The rear part of a cat toy's mouse has to click onto a moving wand and carry the mouse's head and fur. Measured from its open end along the wand's axis, the wand enters with a key 5.2 mm wide, 4.6 mm high and 8 mm long, its lower corners cut. A springy fork follows, 4.8 by 2.4 mm, 6.2 mm over its two barbs, which must catch 20 mm in; its tip reaches 23.4 mm. Fur 1 mm thick covers the body from 10 mm on. At 30 mm a nylon head shell with a 1.5 mm wall is to be joined on for good; the oval there is 24.8 mm wide and reaches 11.4 mm below and 16.2 mm above the axis. Cats bite the mouse and lift it with 15 N, 35 mm from the open end, and owners replace it by hand. Yearly quantity: 200,000, plus spares.

Collar and rump are one PA6 moulding, tough enough for teeth and weldable to the nylon head.

The collar is a 10 mm barrel, 10 mm long. Its socket follows the key with 0.13 mm of play a side at the mouth, which its 0.5° draft narrows to 0.06 mm at the key's inner end, and the cut corners keep the mouse upright. The lift's 525 N mm presses on the key's 8 mm length with about 10 MPa at one end on top (6 × 525 / (5 × 8²)) and about 19 MPa at the other end below, where the cut corners leave a flat only 2.6 mm wide (6 × 525 / (2.6 × 8²)). Nylon bears both: even moist, it yields only at about 40 MPa. A chamfer at the mouth helps the owner find the way in.

A slot for the fork runs on through a 7.6 mm tube inside the rump and ends at 20 mm. The tube's end face is the shoulder that the barbs catch behind.

Round the tube the rump is hollow, with a 1.5 mm shell. At the seam the inner half of the wall is cut back by 2 mm for a lap on the head, and a 3 mm key in the belly sets the head's angle. One slide forms the socket, another the hollow, and they meet at the shoulder.

The part in CadQuery (millimetres):

```python
"""Lure collar. The collar and the mouse's rump are one piece.

x runs along the wand's axis toward the nose, from 0 where the fur begins; the open end is at x = -10. z is up.
LURE_START (the open end) and MOUSE_START (x = 0) are counted from the wand's pivot.
"""

import math
import cadquery as cq

RIB_DRAFT = 0.5
KEY_W, KEY_H, KEY_L, KEY_CORNER, KEY_PLAY = 5.2, 4.6, 8, 1.1, 0.13  # in the collar: it takes the bending, and its cut lower corners let the mouse on upright only
FORK_W = 4.8
FORK_T = 2.4
FORK_L = 12
FORK_PLAY = 0.1
LURE_D, LURE_START, MOUSE_START = 10, 45, 55
MOUSE = [(0, 3.8, -3.8, 3.8), (3, 6.5, -6.7, 7.6), (7, 9.6, -9.4, 12.1), (13, 11.9, -11, 15.4), (20, 12.4, -11.4, 16.2),
         (27, 11.7, -11.1, 15), (33, 10.2, -10.1, 12.2), (39, 7.7, -8.2, 7.9), (43.5, 4.6, -5.5, 3.8), (47, 1.5, -2.5, 0.5)]
SHELL_T = 1.5
SEAM_ROW = 4
LAP_L = 2
LAP_KEY = 3
NECK_D, SEAM = 2 * MOUSE[0][1], MOUSE[SEAM_ROW][0]


def across(x):
    """A workplane across the mouse at x, with y upward."""
    return cq.Workplane("YZ", origin=(x, 0, 0))


def polar(r, angle):
    return r * math.cos(math.radians(angle)), r * math.sin(math.radians(angle))


def ring_of(r, angles):
    return [polar(r, a) for a in angles]


def key_section(play=0.0):
    """Across the wand's key, with y upward."""
    x, y = KEY_W / 2 + play, KEY_H / 2 + play
    right = [(x - KEY_CORNER - 0.2, -y), (x - 0.05, KEY_CORNER - y), (x, 0), (x - 0.1, y)]
    return right + [(-u, v) for u, v in right[::-1]]


def mouse_rows(skin=0.0):
    """The shell's sections with a skin on them; a negative skin gives the room inside."""
    rows = []
    for k, row in enumerate(MOUSE):
        before, after = MOUSE[max(k - 1, 0)], MOUSE[min(k + 1, len(MOUSE) - 1)]
        slopes = [(b - a) / (after[0] - before[0]) for a, b in zip(before[1:], after[1:])]
        rows.append((row[0], *(v + side * skin * math.hypot(1, slope) for v, slope, side in zip(row[1:], slopes, (1, -1, 1)))))
    return rows


def seam_row(x, skin):
    """The section at the seam, moved to x."""
    return (x, *mouse_rows(skin)[SEAM_ROW][1:])


def flank(x, half, belly, back, side=1):
    """Half an oval, from the belly round one side to the back."""
    high = (back - belly) / 2
    points = [cq.Vector(x, side * y * half, belly + high + z * high) for y, z in ring_of(1, range(-90, 91, 15))]
    tangents = [cq.Vector(0, side * half * math.pi, 0), cq.Vector(0, -side * half * math.pi, 0)]
    return cq.Edge.makeSpline(points, tangents=tangents, parameters=[k / 12 for k in range(13)], scale=False)


def ovals(rows, ruled=False):
    wires = [cq.Wire.assembleEdges([flank(*row), flank(*row, -1)]) for row in rows]
    return cq.Workplane(obj=cq.Solid.makeLoft(wires, ruled))


def collar_barrel():
    """The collar's outside, behind the fur; the fur's edge lies sunk in front of it."""
    length = MOUSE_START - LURE_START
    return across(-length).circle(LURE_D / 2).extrude(length).faces("<X").edges().fillet(1)


def collar_socket():
    """The room for the wand's key and fork, up to the shoulder that the barbs catch behind"""
    mouth = LURE_START - MOUSE_START
    key = across(mouth).polyline(key_section(KEY_PLAY)).close().extrude(KEY_L, taper=RIB_DRAFT)
    lead_in = across(mouth).polyline(key_section(KEY_PLAY + 0.3)).close().extrude(0.4, taper=40)
    spread = 2 * (FORK_PLAY + FORK_L * math.tan(math.radians(RIB_DRAFT)))
    fork = across(mouth + KEY_L).rect(FORK_W + spread, FORK_T + spread).extrude(FORK_L, taper=RIB_DRAFT)
    return key.union(lead_in).union(fork)


def lap(key):
    """The inner half of the shell's wall behind the seam, with a gap for the key in the belly."""
    ring = ovals([seam_row(SEAM - LAP_L, -SHELL_T / 2 - 0.05), seam_row(SEAM, -SHELL_T / 2)], True)
    gap = cq.Workplane().box(3 * LAP_L, key, 2 * SHELL_T, centered=False)
    return ring.cut(gap.translate((SEAM - 2 * LAP_L, -key / 2, MOUSE[SEAM_ROW][2])))


def rump_room():
    """The hollow of the rump, round the tube that holds the fork"""
    start, end = MOUSE[1][0], LURE_START + KEY_L + FORK_L - MOUSE_START
    tip = NECK_D / 2 - (end - start) * math.tan(math.radians(RIB_DRAFT))
    tube = cq.Workplane(obj=cq.Solid.makeCone(NECK_D / 2, tip, end - start, cq.Vector(start, 0, 0), cq.Vector(1, 0, 0)))
    rows = mouse_rows(-SHELL_T)
    bottom = [a + (b - a) / 8 for a, b in zip(rows[1], rows[2])]
    room = ovals([bottom, *rows[2:SEAM_ROW], seam_row(SEAM - LAP_L, -SHELL_T - 0.05), rows[SEAM_ROW]], True)
    return room.union(lap(LAP_KEY)).cut(tube)


front = across(SEAM).rect(60, 60).extrude(60)

result = (
    ovals(MOUSE)
    .cut(front)
    .union(collar_barrel())
    .cut(rump_room())
    .cut(collar_socket())
)
```
